Each end of the table stands on a hollow box leg. We need the leg's outer face, the panel that people see from the end of the table.

Datum: the leg's bottom plane, its middle, and the panel's hidden face. The cabinet rests on the leg at 601 mm. The leg's side panels have inner faces 497 mm apart, with upright grooves 6 mm deep and 6.4 mm wide that start at the hidden face; their edges end 12 mm outward, and this panel finishes flush. A horizontal plate inside the leg has a tongue from 576 to 588 mm up, which reaches 5.6 mm into this panel and can pull upward with 2 kN.

The lower edge is arched for looks and gets a 3 mm silver strip. The strip's underside touches the bottom plane at both ends, where the panel hides foot blocks that start about 219 mm from the middle. 10,000 a year.

Flush with the side panels means 12 mm thick. MDF in that thickness routs to a clean curve and paints well.

The upright edges are cut back to tongues 6 mm thick and 5.6 mm long, on the hidden side, so the joint line shows only as a tight shoulder.

The plate's groove is 12.4 mm high and 6 mm deep, and leaves 13 mm of board above it. If this panel alone held the 2 kN, the shear behind that strip would be 2000 / (497 x 13) = 0.3 MPa.

The arch is one circular cut of 383 mm radius. Before rounding, its ends lie 218 mm from the middle, so the toes hide the foot blocks, bar a sliver under 0.1 mm high. The whole lower edge sits 3 mm high, so the silver strip brings it down to the bottom plane. Where arch and toe meet, a 6 mm radius lets the strip follow without a kink.

CAD program (CadQuery, mm):

```python
"""Outer leg panel."""

import cadquery as cq

WIDTH = 533
HEIGHT = 750
RAIL_T = 18
OVERHANG = 3
BODY_W = WIDTH - 2 * OVERHANG
APRON_H = 107
APRON_T = 15
INNER_W = BODY_W - 2 * APRON_T
TONGUE, FIT = 6, 0.4  # tongues, grooves and their play
LEG_Z = 24
PANEL_T = 12
ARCH_R, ARCH_RISE, TOE_R, BAND_T = 380, 68, 9, 3
PLATE_T = 25
PLATE_LIP = 13
RAIL_Z = HEIGHT - RAIL_T
APRON_Z = RAIL_Z - APRON_H
TONGUED_W = INNER_W + 2 * (TONGUE - FIT)
LEG_H = APRON_Z - LEG_Z
PLATE_GROOVE = (LEG_H - PLATE_T - FIT, LEG_H - PLATE_LIP)
ON_EDGE = (True, False, False)


def cut_tongues(panel, height, thickness):
    tools = (
        cq.Workplane("XY", origin=(0, 0, TONGUE))
        .rarray(INNER_W + TONGUE, 1, 2, 1)
        .box(TONGUE, height, thickness, centered=ON_EDGE)
    )
    return panel.cut(tools)


def cut_groove(panel, length, low, high):
    tool = cq.Workplane("XY", origin=(0, low, 0)).box(length, high - low, TONGUE, centered=ON_EDGE)
    return panel.cut(tool)


def arched_panel(band):
    """An arched panel, less the thickness of the band on its lower edge."""
    arch = cq.Workplane("XY", origin=(0, ARCH_RISE - ARCH_R, 0)).circle(ARCH_R + band).extrude(PANEL_T)
    return (
        cq.Workplane("XY", origin=(0, band, 0))
        .box(TONGUED_W, LEG_H - band, PANEL_T, centered=ON_EDGE)
        .cut(arch)
        .edges("|Z")
        .edges("<Y")
        .filter(lambda e: abs(e.Center().x) < INNER_W / 2)
        .fillet(TOE_R - band)
    )


result = arched_panel(BAND_T)
result = cut_tongues(result, LEG_H, PANEL_T)
result = cut_groove(result, TONGUED_W, *PLATE_GROOVE)  # for the leg plate
```
